- Second wheel of a servo's gear train. It turns above the motor, round the support of its own pin.
- Datum: underside of its teeth, on its axis; heights upward, mm.
- Driven by a pinion 9.0 away: 11 teeth, module 0.3, 20°, shift +0.45, teeth from -0.6 to 2.1.
- Support inside it: 7.1 across up to 2.2, then 4.4 across up to 4.9.
- Drives through a steel pinion, 10 teeth, module 0.4, shift +0.4, put in from above. Its teeth are turned down to 4.3 over the lowest 2.3, and that end sits at 4.9.
- Neighbours: a wheel below, top at -0.6; a 6.5 pinion 9.0 away, from 2.1 up; a wheel above, from 8.0.
- 0.14 N m at stall, 720 rpm, greased.
- 50,000 a year.

A flat disc can't work here, because the pin's support stands in the middle of it. So the wheel becomes a hat: teeth at the brim, a hollow over the support, and a crown that holds the pinion.

The brim has 49 teeth, which with the mating 11 make up the 9.0 mm centres, and a shift of -0.45 to match. It is 1.5 mm thick. The tooth force is 0.14 / 0.00735 = 19 N, which gives about 165 MPa at the roots with tooth form allowed for. Brass takes that, and turns, broaches and hobs easily.

The hollow is 7.8 mm across and clears the support by 0.35 mm. The body outside it is 10 mm, leaving a 1.1 mm wall and nearly 0.8 mm to the neighbouring pinion. The crown is 2.2 mm thick. Its broached hole matches the pinion's ten cut-down teeth, so torque passes by shape and the press only has to hold the parts together.

The model, in build123d:

```python
"""Hat wheel."""

from collections import namedtuple
from math import acos, cos, pi, radians, sin, tan
from build123d import *

Gear = namedtuple("Gear", "module teeth shift backlash")
PRESSURE_ANGLE = 20
HAT_WHEEL = Gear(0.3, 49, -0.45, 0.05)
HAT_PINION = Gear(0.4, 10, 0.4, 0.01)
HUB = 0.1  # each pinion stands this far out of its wheel, and takes the thrust
HAT_FACE = 1.5
HAT_D, HAT_H, HAT_HOLLOW_D, HAT_HOLLOW_H = 10.0, 7.2, 7.8, 5.0
Stub = namedtuple("Stub", "d length")
HAT_STUB = Stub(4.3, HAT_H - HAT_HOLLOW_H + HUB)
STUB_GRIP, FLANK_GRIP = 0.015, 0.01  # on the stub's diameter, and on each tooth's thickness; light, so the bore keeps its play on the pin


def tip_d(gear):
    return gear.module * (gear.teeth + 2 + 2 * gear.shift)


def root_d(gear):
    return gear.module * (gear.teeth - 2.5 + 2 * gear.shift)


def flank(gear, root, tip, backlash):
    """Radius and half the tooth's angle at the root and at three points of the involute."""
    alpha = radians(PRESSURE_ANGLE)
    base = gear.module * gear.teeth / 2 * cos(alpha)
    on_base = (pi / 2 + 2 * gear.shift * tan(alpha) - backlash / gear.module) / gear.teeth + tan(alpha) - alpha
    start = max(base, root / 2)
    radii = [start, start + 0.4 * (tip / 2 - start), tip / 2]
    involute = [(r, on_base - tan(acos(base / r)) + acos(base / r)) for r in radii]
    return [(root / 2, on_base)] * (root / 2 < base) + involute


def polar(r, angle):
    return (r * cos(angle), r * sin(angle))


def toothed(gear):
    """The gear's outline, with a tooth on +x; the tips stand a little over size, for the blank to cut them."""
    # The hob rounds the roots, which are drawn sharp
    side, pitch = flank(gear, root_d(gear), tip_d(gear) + 0.02, gear.backlash), 2 * pi / gear.teeth
    with BuildSketch() as outline:
        with BuildLine():
            for middle in (k * pitch for k in range(gear.teeth)):
                up = [polar(r, middle - half) for r, half in side]
                down = [polar(r, middle + half) for r, half in side]
                for points in (up, down):
                    ThreePointArc(*points[-3:])
                    if len(points) > 3:
                        Line(*points[:2])
                Line(up[-1], down[-1])
                Line(down[0], polar(side[0][0], middle + pitch - side[0][1]))
        make_face()
    return outline.sketch


def spline_hole(pinion, stub):
    """Corners of the broached hole that takes the pinion's stub; it clears the fillets at the roots."""
    side = flank(pinion, root_d(pinion) + pinion.module / 2, stub.d - STUB_GRIP, pinion.backlash + FLANK_GRIP)
    tooth = [(r, -half) for r, half in side] + [(side[-1][0], 0)] + side[::-1]
    return [polar(r, 2 * pi * k / pinion.teeth + turn) for k in range(pinion.teeth) for r, turn in tooth]


def turned(profile):
    """Half section in the xz plane, from (diameter, height) corners."""
    with BuildSketch(Plane.XZ) as section:
        Polygon(*[(d / 2, z) for d, z in profile], align=None)
    return section.sketch


def idle_wheel(gear, profile, pinion, stub):
    height = max(z for _, z in profile)
    with BuildPart() as wheel:
        revolve(turned(profile), Axis.Z)
        extrude(toothed(gear), height, dir=(0, 0, 1), mode=Mode.INTERSECT)
        with BuildSketch():
            Polygon(*spline_hole(pinion, stub), align=None)
        extrude(amount=height, mode=Mode.SUBTRACT)
    return wheel.part


profile = [(0, HAT_HOLLOW_H), (HAT_HOLLOW_D, HAT_HOLLOW_H), (HAT_HOLLOW_D, 0), (tip_d(HAT_WHEEL), 0), (tip_d(HAT_WHEEL), HAT_FACE),
           (HAT_D, HAT_FACE), (HAT_D, HAT_H), (0, HAT_H)]

result = idle_wheel(HAT_WHEEL, profile, HAT_PINION, HAT_STUB)
```
